- Carries one pair of wheels of a trolley inside a crane rail. The wheels turn; the axle stands still.
- All distances count from the rail's mid-plane and are the same to both sides.
- Trolley: two walls of 3 mm weldable steel sheet, from 4.5 to 7.5 mm, each with a 20 mm hole.
- Wheel bearings: sealed, 15 x 35 x 11 mm, with their inner side at 21 mm. They must not wander either way.
- Middle of the wheel's tread: 28.5 mm.
- A closed cap over each wheel's bearing begins at 36.5 mm.
- Load: 710 N a wheel on average; about 910 N if the wheels alone take the tilt of the motor.
- -15 to +40 °C, dust and splashes.
- 3,000 a year.

One bar through both walls keeps the two wheels in line, which two separate stubs would not do by themselves. It is turned from S355, because it is welded into the walls.

The middle is 19.96 mm in diameter, to slide into the 20 mm holes, and 42 mm long. Its two shoulders therefore place the bearings 21 mm out with no spacers. Outside each bearing a groove of 14.3 x 1.1 mm takes a circlip.

The load on the bearing's inner ring always points the same way, so the ring does not creep and needs no press fit; a turned 15 mm seat will do.

Strength is ample. At the wall's face 910 N x 21 mm / 785 mm³ = 24 MPa, and at the shoulder of the 15 mm seat 910 x 7.5 / 331 = 21 MPa.

The axle is 70 mm long, so each end stops 1.5 mm short of the cap.

The model, in CadQuery:

```python
"""Axle."""

import cadquery as cq

SLIP = 0.04  # play in the walls' holes, taken off the axle's diameter
EDGE = 0.5  # the usual chamfer
AXLE_D = 20
WHEEL_Y = 18
WHEEL_LIP = 3
AXLE_SHOULDER, AXLE_TIP = WHEEL_Y + WHEEL_LIP, 3
B6202 = (15, 35, 11)
GROOVE_15 = (14.3, 1.1)

(root, width), groove = GROOVE_15, AXLE_SHOULDER + B6202[2]

journals = (
    cq.Workplane("XY")
    .cylinder(2 * (groove + AXLE_TIP), B6202[0] / 2)
    .faces("|Z")
    .edges()
    .chamfer(EDGE)
)

grooves = (
    cq.Workplane("XY", origin=(0, 0, groove))
    .circle(AXLE_D / 2)
    .circle(root / 2)
    .extrude(width)
    .mirror("XY", union=True)
)

axle = (
    cq.Workplane("XY")
    .cylinder(2 * AXLE_SHOULDER, (AXLE_D - SLIP) / 2)
    .union(journals)
    .cut(grooves)
)

result = axle
```
